- Joins a soft gel hose to a thin steel tube inside an inspection probe.
- Datum: the end of the steel tube, with z toward the hose.
- Steel tube: 2 mm outside, 1.6 mm bore, arriving from −z. The joint must be sealed for good.
- Hose: polyurethane, 6 mm outside and 4 mm bore, held by a crimp sleeve from z = −3 to 2.5.
- Water-based gel at up to 3 bar, which pushes the hose off with 0.3 x 12.6 = 4 N.
- The probe slides back 10 mm at each contact and drags the hose along.
- Everything must fit in a round space of 8.5 mm.
- Needed: 25 a year.

The hose is pulled at every contact, so friction on a plain spigot is not enough. Two barbs of 4.8 mm stretch the 4 mm bore by a fifth, and each has a square back edge that bites when the hose is drawn. Behind them, a plain 4 mm neck lies under the crimp sleeve. A 6 mm collar stops the hose flush with its own outside, well within the 8.5 mm space.

The steel tube enters a 2.1 mm seat, 5 mm deep, which gives its adhesive length to seal. It ends on a step, where a 1.6 mm bore carries on at the tube's own size, so gel finds no pocket to dry in. The wall round the seat is still 0.95 mm under the neck.

The whole piece is 13 mm long. It is turned from 303 stainless, barbs first. The seat is then drilled with the collar in a collet.

The model, in FreeCAD:

```python
"""Hose barb. The steel tube ends in it at z = 0; the hose comes from +z."""

import FreeCAD as App
import Part
from FreeCAD import Vector

GEL_D = 2.1
HOSE_D = 6
BARB_D, BARB_ROOT, BARB_STEP, BARB_L, BARB_COLLAR, BARB_SEAT, BARB_BORE = 4.8, 4, 2.5, 13, 2, 5, 1.6  # for a hose of 4 mm bore


def turned_part(*profile):
    """A solid of revolution about z, from (diameter, z) corners."""
    points = [Vector(d / 2, 0, z) for d, z in profile]
    face = Part.Face(Part.makePolygon(points + points[:1]))
    return face.revolve(Vector(0, 0, 0), Vector(0, 0, 1), 360)


def barbs(tip):
    """Two barbs for a hose of 4 mm bore, as (diameter, z) corners from z = tip toward -z."""
    return [(BARB_ROOT - 0.6, tip), (BARB_D, tip - BARB_STEP), (BARB_ROOT, tip - BARB_STEP), (BARB_ROOT, tip - BARB_STEP - 0.9), (BARB_D, tip - 2 * BARB_STEP), (BARB_ROOT, tip - 2 * BARB_STEP)]


tip = BARB_L - BARB_SEAT

result = turned_part((BARB_BORE, 0), (BARB_BORE, tip), *barbs(tip), (BARB_ROOT, BARB_COLLAR - BARB_SEAT), (HOSE_D, BARB_COLLAR - BARB_SEAT), (HOSE_D, -BARB_SEAT), (GEL_D, -BARB_SEAT), (GEL_D, 0))
Part.show(result)
```
